A 32 mm probe slides upright between two side plates, at 255 mm/s. This part spaces the plates and carries the probe's guide, above and below the drive rollers; the lower one is turned over. The datum is the probe's axis, at the block's mid-height.

- Plates: faces at -44 and +25 mm. M6 screws come through each at mid-height, 28 mm to either side.
- Guide and rubber wiper: on the end face away from the rollers, by M4 screws at -17 mm, 28 mm to either side. A sensor uses M4 screws at -37 mm, 9 mm to either side.
- The probe may shift 2.5 mm sideways and must not touch.
- The lower block anchors an M10 pull rod, square to the probe and parallel to the plates, pulling 1.7 kN. Its line passes through the datum, and it comes from the moving arm's side.
- Rollers begin 22 mm from mid-height, a moving arm 46 mm to the side.
- Dusty and damp; 480 a year, mass counts.

Threads enter this block from four directions, so it is a milled part. I make it from aluminium 6061-T6, which cuts fast at 480 a year and weighs 0.21 kg where steel would weigh about 0.62 kg. Left bare, it stands damp well.

The block is 69 mm wide to set the plates' distance, 70 mm across and 24 mm high. That leaves 10 mm to the rollers and 11 mm to the moving arm. A 42 mm bore gives the probe 5 mm all round, so 2.5 mm remain after its sideways shift. The thinnest wall, toward the near plate, is 4 mm.

The M6 threads are 10 mm deep and lie outside the bore. The M10 thread runs 14 mm from the side face to the bore, ample for 1.7 kN. Every block gets it, though only the lower one uses it: one piece then serves both places.

The model, in build123d:

```python
"""Guide block. Spaces the side plates; the lower one is turned over, and also anchors the pull rod.

The origin is on the probe's axis, in the end face toward the rollers, 12 mm from mid-height; z points away from the rollers.
"""

from build123d import *

X, Y, Z = Vector(1, 0, 0), Vector(0, 1, 0), Vector(0, 0, 1)
THICK = 12
EDGE = 0.5  # chamfer at the bore's mouth
PITCH = {4: 0.7, 5: 0.8, 6: 1, 8: 1.25, 10: 1.5, 12: 1.75, 16: 2}
CHEEK_X = 156
PROBE_X = 212
INNER_FACE = CHEEK_X + THICK
OUTER_FACE = 237
SIDE_GAP = OUTER_FACE - INNER_FACE
BLOCK_W = 70
BLOCK_H = 24
BLOCK_SCREW = 28
BLOCK_BORE = 42
GUIDE_SCREWS = ((-17, -28), (-17, 28))
SENSOR_SCREWS = ((-37, -9), (-37, 9))
UP = (Align.CENTER, Align.CENTER, Align.MIN)


def at(origin, z=Z, x=None):
    """A place by its origin and the ways in which its z and x point."""
    return Plane(origin, x_dir=x or (Y if abs(Vector(z).X) > 0.99 else X), z_dir=z).location


def holes(points, diameter):
    """Round holes in the sketch that is open."""
    with Locations(*points):
        Circle(diameter / 2, mode=Mode.SUBTRACT)


def bore(points, way, diameter, depth):
    """Holes into the part that is open, from these points along way."""
    with Locations(*[at(p, way) for p in points]):
        Cylinder(diameter / 2, depth, align=UP, mode=Mode.SUBTRACT)


def tapping_depth(size, depth):
    return depth + 3 * PITCH[size]


def tapped(points, way, size, depth):
    """Blind threads, with the tap drill's hole and point beyond them."""
    core = size - PITCH[size]
    bore(points, way, size, depth)
    bore(points, way, core, tapping_depth(size, depth))
    with Locations(*[at(Vector(p) + way * tapping_depth(size, depth), way) for p in points]):
        Cone(core / 2, 0, 0.3 * core, align=UP, mode=Mode.SUBTRACT)


def lead_in(points, way, diameter):
    """Chamfers the mouths of bored holes."""
    with Locations(*[at(p, way) for p in points]):
        Cone(diameter / 2 + EDGE, diameter / 2 - EDGE, 2 * EDGE, align=UP, mode=Mode.SUBTRACT)


inner, outer = INNER_FACE - PROBE_X, OUTER_FACE - PROBE_X
with BuildPart() as block:
    with BuildSketch():
        with Locations((inner, 0)):
            Rectangle(SIDE_GAP, BLOCK_W, align=(Align.MIN, Align.CENTER))
        holes([(0, 0)], BLOCK_BORE)
    extrude(amount=BLOCK_H)
    lead_in([(0, 0, BLOCK_H)], -Z, BLOCK_BORE)
    for x, way in ((inner, X), (outer, -X)):
        tapped([(x, side * BLOCK_SCREW, BLOCK_H / 2) for side in (-1, 1)], way, 6, 10)
    tapped([(x, y, BLOCK_H) for x, y in (*SENSOR_SCREWS, *GUIDE_SCREWS)], -Z, 4, 12)
    bore([(0, BLOCK_W / 2, BLOCK_H / 2)], -Y, 10, BLOCK_W / 2)

result = block.part
```
